- Guides one of eight 6 mm stainless pins on which a ring brush floats under a shroud. The ring is 388 mm across the pins. It must slide, rock 2° any way, and not jam when a weld seam lifts one edge.
- Heights from the shroud lid's top face, up positive. The lid is 8 mm thick, with an 11.3 mm hole and M3 threads 14 mm either side.
- The ring's top normally lies at −52. This part stops its rise at −42.
- A clip on the pin normally stands at +30. It must land on this part when the ring has dropped 4 mm.
- A coil spring, 12.5 mm inside, sits round the pin between ring and lid.
- Water, grit and paint flakes. No lubrication.
- 480 a year.

A long close bore would hold the pin square, and a ring lifted at one edge would wedge in it. So the pin runs only in a short land, 6.8 mm bore and 6 mm long, centred at −8. Above and below, the bore is opened to 9 mm, which leaves a 1 mm wall below the lid. From the land's middle it is 34 mm to either end. When the ring tilts 2°, its pins stand 388 / cos 2° = 388.24 mm apart at the lands, each 0.12 mm off centre, so the ends need 34 × tan 2° + 0.12 = 1.31 mm of side room. They have 1.5 mm, less 0.02 mm for anodising. An 8.5 mm relief has only 1.25 mm: a centred pin could lean 2.1° in it, but the ring would bind at 1.9°. The land needs 3 × tan 2° + 0.12 = 0.22 mm of its 0.4 mm a side, and anodising takes 0.02 mm; a 6.5 mm land, with 0.25 mm a side, would be nearly used up. The 0.16 mm left is for pins a little out of place, and the ends have room for that too: 1.31 + 0.16 = 1.47 mm of 1.48 mm.

Both ends work as stops. The lower one is at −42, where the ring's back meets it; the upper is at +26, where the clip lands. Below the lid the outside is 11 mm, which passes the hole and keeps the spring in line. Above it is 14 mm.

The piece is turned from 6061 bar and relieved from both ends. Its 38 mm flange, 2.5 mm thick, is milled to 15 mm wide and drilled for the two M3 screws. Hard anodising, 40 µm, gives the land a dry surface that stands grit.

The part in CadQuery (millimetres):

```python
"""Pin guide."""

import cadquery as cq

CLEAR = {3: 3.4, 4: 4.5, 5: 5.5, 6: 6.6, 8: 9, 10: 11}  # ISO 273 medium
LEAD = 0.5  # lead-in chamfer
SHROUD_TOP = 96
GUIDE_D = 14
GUIDE_H = 26
GUIDE_FLANGE_T = 2.5
GUIDE_PITCH = 28
GUIDE_SPIGOT, GUIDE_BORE, GUIDE_RELIEF, GUIDE_LAND, LAND_Z = 11, 6.8, 9, 6, 88
BRUSH_TRAVEL = 10
BRUSH_TOP = 44


def guide_outline():
    bore, spigot, low, flange = GUIDE_RELIEF / 2, GUIDE_SPIGOT / 2, BRUSH_TOP + BRUSH_TRAVEL - SHROUD_TOP, GUIDE_PITCH / 2 + 5
    upper, lower = (LAND_Z - SHROUD_TOP + s * GUIDE_LAND / 2 for s in (1, -1))
    return [(bore, low), (spigot - 0.3, low), (spigot, low + 0.3), (spigot, 0), (flange, 0), (flange, GUIDE_FLANGE_T), (GUIDE_D / 2, GUIDE_FLANGE_T), (GUIDE_D / 2, GUIDE_H - LEAD), (GUIDE_D / 2 - LEAD, GUIDE_H),
            (bore, GUIDE_H), (bore, upper), (GUIDE_BORE / 2, upper), (GUIDE_BORE / 2, lower), (bore, lower)]


guide = cq.Workplane("XZ").polyline(guide_outline()).close().revolve(360, (0, 0, 0), (0, 1, 0))

flats = (
    cq.Workplane("XY")
    .workplane(offset=-SHROUD_TOP)
    .rect(2 * GUIDE_PITCH, GUIDE_D + 2 * LEAD)
    .extrude(SHROUD_TOP + GUIDE_H)
)

screw_holes = (
    cq.Workplane("XY")
    .pushPoints([(s * GUIDE_PITCH / 2, 0) for s in (-1, 1)])
    .circle(CLEAR[3] / 2)
    .extrude(GUIDE_FLANGE_T)
)

result = guide.intersect(flats).cut(screw_holes)
```
